Inside a robot's base, five leads (one of 20 mm, two of 10 and two of 5) come off a socket and are then twisted up to 170° either way over 910 mm. This part holds them so that no twist reaches the socket.

Positions are from the centre of the bundle, seen from inside the base.

- The leads are gripped by a bought split rubber grommet made for a 44 mm hole.
- Two spacers with M5 threads stand 23 mm to the right, one 40 mm above and one 40 mm below.
- The part goes in, already fitted to the spacers, through a window with R12 corners, whose edges lie 28 mm to the left, 84 mm to the right, 52 mm above and 70 mm below.
- Dry, indoors; 1,200 a year.

A flat plate does the job: one hole for the grommet and two for the screws. It is laser-cut from 3 mm S235 and zinc-plated against rust.

The window sets the outline. There are only 28 mm to the left of the bundle, so the plate ends at 26 mm, which leaves a 4 mm rim beside the 44 mm hole. On the right it runs to 32 mm, far enough to put at least 8 mm of steel round the centres of the 5.5 mm screw holes. It is 96 mm high, and its R9 corners follow the screws and help it through the window.

Both screws lie on one side, so the plate overhangs. The twist acts in the plane of the plate, where it is stiff, and the 80 mm between the screws resists it.

The part in FreeCAD (millimetres):

```python
"""Clamp plate, where it stands in the base: the origin is on the base's axis, at its foot.

The bundle's centre is at y = -28, z = 112. Seen from inside the base, +Y is to the right and +Z is up.
"""

import FreeCAD as App
import Part
from FreeCAD import Vector

CLEAR = {3: 3.4, 4: 4.5, 5: 5.5, 6: 6.6, 8: 9, 10: 11, 16: 18}  # ISO 273
PANEL_X = -146
PANEL_Z = 103
TUBE_BORE = 44
EX = Vector(1, 0, 0)

SPACER_THREADS = [(PANEL_X, -5, PANEL_Z + z) for z in (-31, 49)]
SPACER_H, CLAMP_T = 60, 3
ENTRY_AT = Vector(PANEL_X + SPACER_H, -28, PANEL_Z + 9)

plate = Part.makeBox(CLAMP_T, 58, 96, Vector(ENTRY_AT.x, -54, ENTRY_AT.z - 48))
corners = [e for e in plate.Edges if abs(e.BoundBox.XLength - CLAMP_T) < 0.01]
plate = plate.makeFillet(9, corners)

holes = [(ENTRY_AT.y, ENTRY_AT.z, TUBE_BORE), *((y, z, CLEAR[5]) for _, y, z in SPACER_THREADS)]
for y, z, d in holes:
    plate = plate.cut(Part.makeCylinder(d / 2, CLAMP_T + 2, Vector(ENTRY_AT.x - 1, y, z), EX))

result = plate
Part.show(result)
```
